The port tailplane of a drone slides onto the fuselage and latches. Its root needs a rib that also keeps the uncoupled elevator from drooping too far.

Datum: hinge axis at the foam's end; forward, inboard, up in mm.
- Foam section: chord 219, thickness 24, nose 169 forward.
- The fuselage's rib stands 13 inboard.
- Bonded 8 mm tubes pass through at 125 and 60 forward, at axis height.
- One 16-wide spring hook, centred 92 forward; foot 2 inboard, two screws 10 apart, 4.4 below the axis. A finger frees it from below.
- The foam has a pocket 16 wide and 6.3 deep behind the hook.
- The elevator's root turns behind the rib: nose 1.5 to 1.7 behind the axis, 3 high, bevelled 25°. It needs 20° down in flight; a loose one must stop before 30°.
- Hook pull 2 N. Outdoors. 400 a year.

The loose elevator gives this rib its special feature. A small lip stands out behind the rear wall, 4.6 to 6.8 mm below the axis, and catches the elevator's bevelled nose at 24°. That leaves 4° beyond flight travel and stays well inside 30°.

I mould the rib in polycarbonate, so lip, tube seats and latch seat keep their places to each other. It is a tray 12.7 mm deep, open inboard, with a 2 mm web on the foam, and 0.3 mm is left at the joint. It ends 1.5 mm ahead of the hinge axis with a wall of its own, which clears the elevator.

The hook's foot lies straight on the web, so its screws would find only 2 mm there. I put their bosses behind the web, in the foam's pocket. Bosses of 11.8 mm hold the tubes, and a 20 mm notch below admits a finger.

The part in FreeCAD (millimetres):

```python
"""Tailplane rib left, mirrored from the right one.

x points to starboard (inboard on this rib), y forward, z up.
The brief's datum, the hinge axis at the foam's end, lies at (-86, -1060, 304).
"""

import math
import FreeCAD as App
import Part
from FreeCAD import Vector

DRAFT = 0.7  # of injection mouldings, degrees
RAKE = 0.0012  # draft of a rib's trailing edge, over its chord
PILOT = 1.75  # hole for a 2.2 tapping screw
TAIL_Z, TAIL_STUB, TAIL_JOINT, TAIL_ROOT, TAIL_TE = 304, 59, 73, 86, -1110
TAILPLANE = [(TAIL_ROOT, -891, 24), (430, -940, 18)]  # x, leading edge, thickness
TAIL_SPARS = [(-935, 125), (-1000, 380)]
TAIL_TUBE = (10, 8, 146)
HINGE_GAP = 1.5
ELEVATOR_LINE = (0, -1060, TAIL_Z)
DROOP_STOP = (-0.95, -6.8, -4.6)  # lip on the tailplane's rib that holds a loose elevator at 24 degrees: y; z from and to
WEB, BAND, PROUD, PARTED = 2, 1.7, 0.4, 0.3  # web and band of a rib; over the foam; gap at a joint
HOOK = (25, 16, 0.4, 8.5)  # reach, width, thickness, foot
HOOK_SCREWS = [(5, -4.6), (-5, -4.6)]
HOOK_BOSS = 8
FINGER = (3, 22.5, 20)  # notch in both bands over a hook: from, to, width
TAIL_HOOK_Y, TAIL_HOOK_Z = -968, 295
FAR = 2000
SLOPE = math.tan(math.radians(DRAFT))


def rod(d, start, way, length, taper):
    """A round boss or hole; it narrows by taper degrees."""
    return Part.makeCone(d / 2, d / 2 - length * math.tan(math.radians(taper)), length, start, way)


def pilot(mouth, way, depth, d=PILOT + 0.1):
    """A cored hole for a screw, from just outside its mouth."""
    return rod(d, mouth - way * 0.2, way, depth + 0.2, 0.55)


def prism(corners, start, end):
    """An upright prism on corners (x, y), between two heights."""
    points = [Vector(x, y, start) for x, y in corners]
    return Part.Face(Part.makePolygon(points + points[:1])).extrude(Vector(0, 0, end - start))


def foil(chord, thick, tail=3, grow=0, until=1, steps=8):
    """Points (aft, up) of a NACA four-digit section, from the upper trailing edge round the nose to the lower."""
    def point(t):
        u = t * t
        half = 5 * thick * (0.2969 * abs(t) - 0.126 * u - 0.3516 * u**2 + 0.2843 * u**3 - 0.1036 * u**4)
        half += tail / 2 * u
        return Vector(u * chord, math.copysign(half, t), 0)

    points = []
    for k in range(steps, -steps - 1, -1):
        t = math.sqrt(until) * k / steps
        along = (point(t + 0.001) - point(t - 0.001)).normalize()
        p = point(t) + Vector(-along.y, along.x, 0) * grow
        points.append((p.x, p.y))
    return points


def closed(points):
    curve = Part.BSplineCurve()
    curve.interpolate(Points=points, Parameters=[float(k) for k in range(len(points))])
    return Part.Wire([curve.toShape(), Part.makeLine(points[-1], points[0])])


def tail_root_section(x, grow=0, until=1):
    front, thick = TAILPLANE[0][1:]
    return closed([Vector(x, front - u, TAIL_Z + h) for u, h in foil(front - TAIL_TE, thick, grow=grow, until=until)])


def ruled(*sections):
    return Part.makeLoft(list(sections), True, True)


def rib_tray(section, back, face, until):
    """A web with a band round it, along x: the outer body and the room inside."""
    way, lean = math.copysign(1, face - back), abs(face - back) * SLOPE
    outer = ruled(section(back, PROUD + lean), section(face, PROUD, 1 - RAKE))
    inner = ruled(section(back + way * WEB, PROUD + lean - BAND - 0.3, until - RAKE),
                  section(face + way * 0.1, PROUD + 2 * lean - BAND - 0.3, until))
    return outer, inner


def hook_bosses(x):
    """Two bosses under the hook's foot, and their holes. The foot lies on the web, so they stand behind it."""
    way = Vector(1, 0, 0)
    places = [Vector(x, TAIL_HOOK_Y + y, TAIL_HOOK_Z - z) for y, z in HOOK_SCREWS]
    return ([rod(4.8, p + way, way, HOOK_BOSS - 1, DRAFT) for p in places],
            [pilot(p, way, HOOK_BOSS - 1.2) for p in places])


def finger_notch(x, face):
    """This rib's half of the notch through which a finger presses the hook: from the joint to an end, along the hook."""
    mouth, end, half = face - 1, x - FINGER[0], FINGER[2] / 2
    notch = prism([(mouth, TAIL_HOOK_Y - half - 0.5), (end, TAIL_HOOK_Y - half),
                   (end, TAIL_HOOK_Y + half), (mouth, TAIL_HOOK_Y + half + 0.5)],
                  TAIL_HOOK_Z - 14, TAIL_HOOK_Z + 1)
    corners = [e for e in notch.Edges if e.BoundBox.ZLength > 1 and abs(e.CenterOfMass.x - end) < 0.01]
    return notch.makeFillet(3, corners)


def tube_seats(d, back, face, places):
    """Bosses round the tubes that cross a rib, and their bores."""
    along, depth = Vector(math.copysign(1, face - back), 0, 0), abs(face - back)
    starts = [Vector(back, y, z) for y, z in places]
    return ([rod(d + 3.8, p + along, along, depth - 1, DRAFT) for p in starts],
            [Part.makeCone(d / 2 + 0.03, d / 2 + 0.03 + (depth + 2) * 0.009, depth + 2, p - along, along) for p in starts])


def droop_stop(back, end):
    """The lip for the elevator, drafted along x."""
    y, low, high = DROOP_STOP

    def outline(x, inset):
        y0, y1 = ELEVATOR_LINE[1] + y + inset, ELEVATOR_LINE[1] + HINGE_GAP + 1 - inset
        z0, z1 = ELEVATOR_LINE[2] + low + inset, ELEVATOR_LINE[2] + high - inset
        return Part.makePolygon([Vector(x, y0, z0), Vector(x, y1, z0), Vector(x, y1, z1), Vector(x, y0, z1), Vector(x, y0, z0)])

    return ruled(outline(back, 0), outline(end, abs(end - back) * SLOPE))


def make_tailplane_rib_right():
    face, end = TAIL_JOINT + PARTED, ELEVATOR_LINE[1] + HINGE_GAP
    hook_x = TAIL_STUB + HOOK[0]
    outer, inner = rib_tray(tail_root_section, TAIL_ROOT, face, 0.8)
    tubes = tube_seats(TAIL_TUBE[1], TAIL_ROOT, face, [(y, TAIL_Z) for y, _ in TAIL_SPARS])
    hooks = hook_bosses(hook_x)

    def behind(y, lean):
        return prism([(TAIL_ROOT + 1, y), (face - 1, y + lean), (face - 1, -FAR), (TAIL_ROOT + 1, -FAR)], 250, 350)

    rib = outer.cut(inner.cut(behind(end + 2, -0.2))).cut(behind(end, 0.2))
    rib = rib.fuse([*tubes[0], *hooks[0], droop_stop(TAIL_ROOT, face + 1)]).removeSplitter()
    return rib.cut([*tubes[1], *hooks[1], finger_notch(hook_x, face)])


piece = make_tailplane_rib_right()

result = piece.mirror(Vector(0, 0, 0), Vector(1, 0, 0))
Part.show(result)
```
